This piece tops a submerged chiller pump: it guides the shaft and connects two pipes. Millimetres from the shaft's axis and the steel plate below.
- Plate: 16 eye at the centre, 10 outlet hole at x 40.
- Pipes: return at x -40, outlet at x 40, both 12 outside, ending at z 26.5. Hose cuffs of 11.5 bore join them.
- Return liquid must reach the eye, at 6 L/min and 0.16 bar suction; the outlet sees 0.35 bar.
- Bush: 10 outside, 6.5 long under a 15 x 1 flange, for an 8 mm shaft. It must stay under the lowest liquid, z 18.
- Four M4 screws at (±22, ±29) clamp the pump against pillars at z 10.5.
- A 24 mm float hangs at (55, 24), a 4 mm probe at (-45, -25). The pump lifts out through a hatch reaching x -53.5 to 68.5, y -37 to 38, less the corner within 37 of (70, -44).
- Water or glycol, -10 to 40 °C. Small moulds only; 2,000 a year.

Two pipe connections, a duct and a bearing seat in one piece suit a small injection mould. Glass-filled PP stands water and glycol.

A 2.5 mm plate carries everything. Under it a duct 16 mm wide and 8 mm deep leads from the return to the eye. Its 128 mm² is twice the area of the 9 mm nozzle, so it does not throttle the suction. A separate tube carries the outlet through the same height.

The nozzles are 14 mm high and 12.4 mm across at the root, so the 11.5 mm cuffs stretch over them. Four posts as deep as the duct take the screws' clamping force straight down to the steel plate.

The bush's seat is moulded undersize and reamed to 10 mm, which holds its size closer than moulding alone. Its flange tops out at 15.5 mm, under the lowest liquid.

The outline is a rounded hexagon, 104 x 70 mm. A rectangle of that size would hit the float, the probe and the hatch's cut corner. Walls have draft for the mould.

The model, in OpenSCAD:

```openscad
// Pump head. z = 0 is the underside of its own plate, 8 mm above the steel plate.

$fn = 96;

CLEAR_4 = 4.5;
PLASTIC = 2.5;
PLENUM = 8;
DRAFT = 1;
ROOT = 0.6;
SUCTION_EYE = 16;
PILLARS = [for (x = [-22, 22], y = [-29, 29]) [x, y]];
RISER_X = 40;
NOZZLE_BORE = 9;
NOZZLE_WALL = 1.7;
NOZZLE_H = 14;
BUSH_D = 10;
BUSH_L = 7.5;
BUSH_FLANGE = [15, 1];
seat = BUSH_D;
eps = 0.01;

// The outline of a drafted wall with a rounded root at z = 0, as (radius, z).
// side is 1 for the outside of a body, -1 for the inside of a cavity.
function rooted(r, h, draft, side = 1) =
    let (c = r + side * ROOT * (1 / cos(draft) - tan(draft)))
    [
        if (side > 0) [c, -eps],
        for (i = [0:8])
            let (a = 90 + (draft - 90) * i / 8)
            [c - side * ROOT * cos(a), ROOT * (1 - sin(a))],
        [r - side * h * tan(draft), h]
    ];

module to_floor(x, y, z) {
    translate([x, y, z]) rotate([180, 0, 0]) children();
}

// A round body from its outline of (radius, z), end to end.
module turned(profile) {
    rotate_extrude()
        polygon(concat([[0, profile[0][1]]], profile, [[0, profile[len(profile) - 1][1]]]));
}

// The same outline, drawn out into a slot from x = -length to x = 0.
module slot(profile, length) {
    for (x = [-length, 0])
        translate([x, 0, 0]) turned(profile);
    translate([-length, 0, 0])
        rotate([90, 0, 90])
            linear_extrude(length)
                polygon(concat(profile,
                    [for (i = [len(profile) - 1:-1:0]) [-profile[i][0], profile[i][1]]]));
}

module pump_plate(t) {
    linear_extrude(t)
        offset(r = 12) offset(delta = -12)
            polygon([[56, 0], [26, 35], [-26, 35], [-56, 0], [-26, -35], [26, -35]]);
}

// The outside of a moulded tube.
module boss(bore, height, wall = PLASTIC) {
    turned(rooted(bore / 2 + wall, height, DRAFT / 2));
}

// The inside of a moulded tube, and its hole through the plate.
module boss_bore(bore, height) {
    turned([
        [bore / 2, -PLASTIC - eps],
        [bore / 2, 0],
        [bore / 2 + (height + eps) * tan(DRAFT / 2), height + eps]
    ]);
}

module head() {
    difference() {
        union() {
            pump_plate(PLASTIC);
            // from the return riser to the eye
            to_floor(0, 0, 0)
                slot(rooted(SUCTION_EYE / 2 + PLASTIC, PLENUM, DRAFT), RISER_X);
            to_floor(RISER_X, 0, 0) boss(NOZZLE_BORE, PLENUM);
            for (p = PILLARS)
                to_floor(p[0], p[1], 0) boss(CLEAR_4, PLENUM);
            for (x = [-RISER_X, RISER_X])
                translate([x, 0, PLASTIC]) boss(NOZZLE_BORE, NOZZLE_H, NOZZLE_WALL);
            bush_h = BUSH_L - BUSH_FLANGE[1] - PLASTIC;
            translate([0, 0, PLASTIC])
                turned(rooted(BUSH_FLANGE[0] / 2 + 0.1, bush_h, atan(0.1 / bush_h)));
        }
        to_floor(0, 0, 0)
            slot(rooted(SUCTION_EYE / 2, PLENUM + eps, DRAFT, -1), RISER_X);
        to_floor(RISER_X, 0, 0) boss_bore(NOZZLE_BORE, PLENUM);
        for (p = PILLARS)
            to_floor(p[0], p[1], 0) boss_bore(CLEAR_4, PLENUM);
        for (x = [-RISER_X, RISER_X])
            translate([x, 0, PLASTIC]) boss_bore(NOZZLE_BORE, NOZZLE_H);
        // reamed for the bush, which the liquid lubricates
        translate([0, 0, -eps])
            cylinder(d = seat, h = BUSH_L - BUSH_FLANGE[1] + 2 * eps);
    }
}

head();
```
